We need 200,000 pins a year for the battery door of a small toy. From the door's middle, its knuckle reaches 3.1 mm each way with a 1.18 mm bore, and two fixed lugs span 6.2 to 10.4 mm on each side with holes of 1.4 mm or a little more. The pin enters from one side through a hole in the bay's corner, about 1.5 mm wide; the other corner has the same open hole. The two corners' inner faces are 28 mm apart, and the pin must end up between them. It turns with the door, carries about 10 N when the door is pulled, and must neither creep out nor rust in a damp playroom.

Bending is the main load. With 10 N shared by two lugs, whose middles lie 5.2 mm from the knuckle's ends, a 1.2 mm pin sees 5 × 5.2 / 0.17 = 153 MPa, which stainless wire bears. The plain diameter follows from the holes, tight by 0.02 mm in the knuckle and free by 0.2 mm in the lugs, so the pin is meant to stay with the door and turn in the frame.

At 26 mm long it stands 2.6 mm beyond each lug, so a pin pressed in slightly off centre still fills both. It stops 1 mm short of each corner.

Stainless 304 wire resists rust without plating. A header cuts it and points both ends with 0.15 mm chamfers, which find the bores during pressing. A plain pin may creep out through a corner: a moulded bore strays by about 0.03 mm either way, so a wide one leaves such a pin loose by 0.01 mm. The middle 5 mm therefore has a fine rolled knurl, 1.25 mm over the crests. That bites by 0.04 to 0.1 mm in the knuckle and still passes the lugs' 1.4 mm holes.

The part in CadQuery (millimetres):

```python
"""Hinge pin. It stands along z from z = 0; its middle, z = 13, belongs at the door's middle."""

import cadquery as cq

PIN_D = 1.2
PIN_L = 26
PIN_CHAMFER = 0.15
KNURL_D = 1.25  # over the crests, which bite in the door's knuckle
KNURL_L = 5

pin = cq.Workplane("XY").circle(PIN_D / 2).extrude(PIN_L).faces("<Z or >Z").edges().chamfer(PIN_CHAMFER)

# fine rolled knurl, drawn as a smooth band over its crests
knurl = (
    cq.Workplane("XY")
    .workplane(offset=(PIN_L - KNURL_L) / 2)
    .circle(KNURL_D / 2)
    .extrude(KNURL_L)
)

result = pin.union(knurl)
```
